Each load roller of a pallet truck turns on a fixed axle between the two plates of a small bogie. Rollers wear, so the axle must come out in the workshop with hand tools.

Positions along the axle, from its middle:
- Bogie plates, 10 mm thick, with inner faces at ±37 and bores of 20 mm.
- A 4 mm hole runs upright through each plate at ±42 and crosses the bore's centre.
- Two 6204 ball bearings (20 bore, 14 wide) sit centred at ±28 and turn with the roller.
- Nothing may stand out past ±49.

When the other roller hangs over a floor gap, this one carries the whole bogie, 690 kg. Dry warehouse floors. 800 needed a year.

This is a plain pin, so the fits matter more than the shape. It is turned from C45 and ground to 19.97 mm over its length. That slides through both plates and both bearings by hand, and still leaves little play.

At 94 mm long it ends flush with the plates' outer faces. A 4 mm cross hole at each end, 42 from the middle, lines up with the holes in the plates. A spring pin through each keeps the axle from turning or wandering, and both are driven out with a punch. Circlips outside the plates would use up the 2 mm of room there.

The worst bending is at the bearings and between them: 3.4 kN × 14 mm on a 20 mm bar gives 60 MPa, well within plain C45. Both ends have a 0.5 mm lead-in so that they don't catch on the bearings' edges.

The model, in build123d:

```python
"""Roller axle."""

from build123d import *

SIDES = (1, -1)
LEAD_IN = 0.5
BOGIE_T = 10
BOGIE_GAP = 74
ROLLER_BEARING = (20, 47, 14)
AXLE_PIN = (4, 36)
X, Y, Z = (1, 0, 0), (0, 1, 0), (0, 0, 1)
DOWN = (0, 0, -1)
BASE = (Align.CENTER, Align.CENTER, Align.MIN)


def seat(at, way=Z):
    """The place whose z points along way."""
    return Location(Plane(at, x_dir=Y if abs(way[0]) else X, z_dir=way))


def outline(points, radii=(), plane=Plane.XY):
    """A polygon, each corner rounded by its radius."""
    with BuildSketch() as sketch:
        Polygon(*points, align=None)
        for point, radius in zip(points, radii):
            if radius:
                fillet(sketch.vertices().sort_by_distance(point)[0], radius)
    face = sketch.face()
    return plane * (face if face.normal_at().Z > 0 else -face)


def half_section(*steps):
    """The half section of a turned piece from (diameter, z) corners."""
    return outline([(d / 2, z) for d, z in steps], plane=Plane.XZ)


def boss(d, length, *points, way=Z, mode=Mode.ADD):
    """Round bars that start at points and run along way."""
    with Locations(*[seat(p, way) for p in points or [(0, 0, 0)]]):
        Cylinder(d / 2, length, align=BASE, mode=mode)


def drill(d, depth, *points, way=DOWN):
    boss(d, depth, *points, way=way, mode=Mode.SUBTRACT)


d, half = ROLLER_BEARING[0] - 0.03, BOGIE_GAP / 2 + BOGIE_T
with BuildPart() as axle:
    revolve(half_section((0, -half), (d - 1, -half), (d, LEAD_IN - half), (d, half - LEAD_IN), (d - 1, half), (0, half)))
    drill(AXLE_PIN[0], d, *[(0, -d / 2, s * (half - BOGIE_T / 2)) for s in SIDES], way=Y)

result = axle.part
```
